A removable armour guard, 12 thick, stands 20 off the side of a belt case. The gap between them has to be closed round the case's opening, and the guard needs something to be screwed to.

Coordinates (rearward, up) in mm, from the datum of the case:

- The opening is drawn tight round four circles: (0, 0) radius 192; (40, -25) radius 188; (190, 738) radius 45; (-170, 681) radius 86.
- Nothing may narrow the opening, as belts and the motors' pulleys are changed through it, and the motors' bolts are reached there.
- The case's side plate ends 71 from (190, 738) and 216 from (40, -25).
- The guard's main load goes through two M20 bolts elsewhere; here it only has to be held flat, with M8 countersunk screws 25 long.
- Soil and stones are thrown at the joint.

Yearly need: 20.

One closed ring fills the gap and gives the thread, so no separate blocks or seals are needed. It is laser-cut from 20 mm S355, which is the gap's height and is easier to tap than armour.

Inside, it follows the opening exactly and takes nothing from it. Outside, it is 26 wider all round. That is as much as the side plate allows: round (190, 738) the ring reaches 45 + 26 = 71, right at the plate's edge, and round (40, -25) it reaches 214 of 216.

Four M8 threads lie on the middle of the band, two on each long side, with 9 of steel on either side of each. Through the guard's 12, a screw of 25 still engages 13.

The ring is welded to the case, so it can't be lost when the guard comes off in the field.

The model, in CadQuery:

```python
"""Guard spacer."""

import math
import cadquery as cq

HEAVY_T = 20  # the ring's plate, as thick as the gap is high
FLAIL = (-1258, 543)
TILLER = (40, -25)  # axis of the lower rotor, whose pulley lies in the opening
TILLER_OPENING = [(0, 0, 192), (-10, 608, 122)]
SPACER_W = 26
BELT_P = 14
MOTOR_TEETH, FLAIL_TEETH, TILLER_TEETH, FLAIL_BELT, TILLER_BELT = 32, 67, 80, 3136, 2240
BELT_ANGLES = (6.5, 82)  # from each rotor to its motor


def polar(r, degrees, centre=(0, 0)):
    return centre[0] + r * math.cos(math.radians(degrees)), centre[1] + r * math.sin(math.radians(degrees))


def tangents(circles):
    """The straight runs between circles (x, y, r) that are passed anticlockwise: start, end, and the angle of the outward normal."""
    runs = []
    for (x0, y0, r0), (x1, y1, r1) in zip(circles, circles[1:] + circles[:1]):
        normal = math.degrees(math.atan2(y1 - y0, x1 - x0) + math.asin((r0 - r1) / math.hypot(x1 - x0, y1 - y0))) - 90
        runs.append((polar(r0, normal, (x0, y0)), polar(r1, normal, (x1, y1)), normal))
    return runs


def wraps(circles):
    """Degrees that the outline turns on each circle."""
    normals = [normal for *_, normal in tangents(circles)]
    return [(after - before) % 360 for before, after in zip(normals[-1:] + normals, normals)]


def around(circles):
    """The outline that is drawn tight round circles (x, y, r)."""
    runs = tangents(circles)
    outline = cq.Workplane("XY").moveTo(*runs[-1][1])
    for (x, y, r), wrap, (*_, before), (leave, end, _) in zip(circles, wraps(circles), runs[-1:] + runs, runs):
        outline = outline.threePointArc(polar(r, before + wrap / 2, (x, y)), leave).lineTo(*end)
    return outline.close()


def pitch_radius(count):
    return count * BELT_P / 2 / math.pi


def belt_length(wheels):
    return sum(math.dist(start, end) + math.radians(wrap) * r for (*_, r), wrap, (start, end, _) in zip(wheels, wraps(wheels), tangents(wheels)))


def tightened(rotor, count, degrees, length):
    """A rotor's pulley, and its motor's, which is pushed away until a belt of this length is tight."""
    def wheels(distance):
        return [(*rotor, pitch_radius(count)), (*polar(distance, degrees, rotor), pitch_radius(MOTOR_TEETH))]
    low, high = length / 4, length / 2
    while high - low > 0.001:
        distance = (low + high) / 2
        low, high = (distance, high) if belt_length(wheels(distance)) < length else (low, distance)
    return wheels(low)


FLAIL_WHEELS = tightened(FLAIL, FLAIL_TEETH, BELT_ANGLES[0], FLAIL_BELT)
TILLER_WHEELS = tightened(TILLER, TILLER_TEETH, BELT_ANGLES[1], TILLER_BELT)
FLAIL_MOTOR, TILLER_MOTOR = FLAIL_WHEELS[1][:2], TILLER_WHEELS[1][:2]
DRIVE_OPENING = [TILLER_OPENING[0], (*TILLER, 188), (TILLER_MOTOR[0] + 50, TILLER_MOTOR[1] + 50, 45), (-170, FLAIL_MOTOR[1], 86)]  # behind the tiller guard: both motors' pulleys, bolts and jack screws lie open in it


def guard_screws():
    """On the middle line of the guard's spacer, two on each long side."""
    runs = tangents([(u, v, r + SPACER_W / 2) for u, v, r in DRIVE_OPENING])
    (low, high, _), (top, _, normal) = runs[1], runs[3]
    return [low, high, top, polar(320, normal + 90, top)]


ring = (
    around([(u, v, r + SPACER_W) for u, v, r in DRIVE_OPENING])
    .extrude(HEAVY_T)
    .cut(around(DRIVE_OPENING).extrude(HEAVY_T))
    .cut(cq.Workplane("XY").pushPoints(guard_screws()).circle(8 / 2).extrude(HEAVY_T))
)

result = ring
```
